A ball handle must sense a hand closing on it, through a plastic shell of 25.6 mm inner radius and the rubber outside. Only an opaque black band, which runs round the ball from 10 mm above its centre up to the end window, and three opaque stripes below it, 18 mm wide at the 30 mm outer radius and centred at 60°, 180° and 300°, may hide the part; elsewhere it would cast shadows on the windows. From the ball's centre, ledges at 0°, 120° and 240° carry the part at z = 10.4 mm, from 21.7 mm radius outward, and two ribs 5.3 mm apart at 0° set its angle. Light for an end window of 25 mm clear width passes up the middle. Two bosses above leave room up to about z = 11. One short wire comes from a lamp board at z = −21, 9.5 mm off the axis toward 180°. There is no load but the toy's knocks; 300,000 are needed a year.

Sensing needs area close to the hand. Behind the band the room ends under the bosses, about 1 mm above the band's lower edge, so only the stripes offer it. So a flat ring carries three legs, 12 mm wide, each curved through 60° to follow the shell. They are 6 mm narrower than the stripes, which leaves cover when seen aslant. Together they give about 930 mm² and, through some 5 mm of plastic and rubber, around 4 pF with a whole hand. That has to be tested.

Tinned brass, 0.3 mm thick, forms easily and takes solder. A leg is flat across its width, so its edges lie at √(24.85² + 6²) = 25.56 mm, just inside the wall.

The ring's 31 mm opening clears the light to the end window. Three 5 mm ears rest on the ledges, and one fits between the ribs. Every leg ends in a bent tag with a 1.2 mm solder hole, so any of the three can face the wire. Blanking comes first, then the legs are formed.

CAD program (FreeCAD, mm):

```python
"""Electrode. A ring behind the black band, with a leg on the wall behind each black stripe. Here z = 0 is the ring's underside, 10.4 mm above the ball's centre."""

import FreeCAD as App
import Part
from FreeCAD import Vector
from math import cos, radians, sin

STRIP, STRIP_BEND = 0.3, 0.5  # thickness, and inner radius of the tight bends
ELECTRODE_IN = 15.5
ELECTRODE_OUT = 19
EAR_W, EAR_R = 5, 22.9
LEG_W, LEG_R, LEG_BEND, LEG_FLAT, LEG_ARC = 12, 24.55, 68, 1, 60  # each leg is curved about the ball's centre, and lies on the wall
LEG_TAG, LEG_TAG_BEND = 4, 80
LEG_BENDS = [(STRIP_BEND, LEG_BEND, LEG_FLAT), (LEG_R, LEG_ARC, LEG_FLAT), (STRIP_BEND, LEG_TAG_BEND, LEG_TAG)]  # inner radius, angle, and the flat after it
LEG_ROOT = (LEG_R - STRIP_BEND) * sin(radians(LEG_BEND)) - LEG_FLAT * cos(radians(LEG_BEND))
SOLDER_HOLE_R, SOLDER_HOLE_BACK = 0.6, 1.8

X, Y, Z = Vector(1, 0, 0), Vector(0, 1, 0), Vector(0, 0, 1)


def past_bend(place, radius, angle):
    turn = App.Placement(Z * -radius, App.Rotation(Y, angle))
    return place * turn * App.Placement(Z * radius, App.Rotation())


def bent_tab(root, width, bends):
    """A strip that leaves the plane z = 0..STRIP at x = root, bends down, and has a solder hole near its end."""
    place = App.Placement(X * root, App.Rotation())
    parts = []
    for n, (radius, angle, length) in enumerate(bends, 1):
        section = Part.Face(Part.makePolygon([
            Vector(0, -width / 2, 0),
            Vector(0, width / 2, 0),
            Vector(0, width / 2, STRIP),
            Vector(0, -width / 2, STRIP),
            Vector(0, -width / 2, 0),
        ]))
        bend = section.revolve(Z * -radius, Y, angle)
        parts.append(bend.transformed(place.toMatrix()))
        place = past_bend(place, radius, angle)
        leg = Part.makeBox(length, width, STRIP, Vector(0, -width / 2, 0))
        if n == len(bends):
            corners = [e for e in leg.Edges
                       if abs(e.CenterOfMass.x - length) < 0.01 and abs(e.CenterOfMass.z - STRIP / 2) < 0.01]
            leg = leg.makeFillet(1, corners)
            leg = leg.cut(Part.makeCylinder(SOLDER_HOLE_R, STRIP + 2, Vector(length - SOLDER_HOLE_BACK, 0, -1)))
        parts.append(leg.transformed(place.toMatrix()))
        place = place * App.Placement(X * length, App.Rotation())
    return parts[0].multiFuse(parts[1:]).removeSplitter()


ear = Part.makeBox(EAR_R, EAR_W, STRIP, Vector(0, -EAR_W / 2, 0))
leg_root = Part.makeBox(LEG_ROOT, LEG_W, STRIP, Vector(0, -LEG_W / 2, 0))
electrode = Part.makeCylinder(ELECTRODE_OUT, STRIP).multiFuse(
    [ear.rotated(Vector(), Z, angle) for angle in (0, 120, 240)]
    + [leg_root.rotated(Vector(), Z, angle) for angle in (60, 180, 300)]
)
electrode = electrode.cut(Part.makeCylinder(ELECTRODE_IN, STRIP + 2, Vector(0, 0, -1))).removeSplitter()

tab = bent_tab(LEG_ROOT, LEG_W, LEG_BENDS)
electrode = electrode.multiFuse([tab.rotated(Vector(), Z, angle) for angle in (60, 180, 300)])

result = electrode.removeSplitter()
Part.show(result)
```
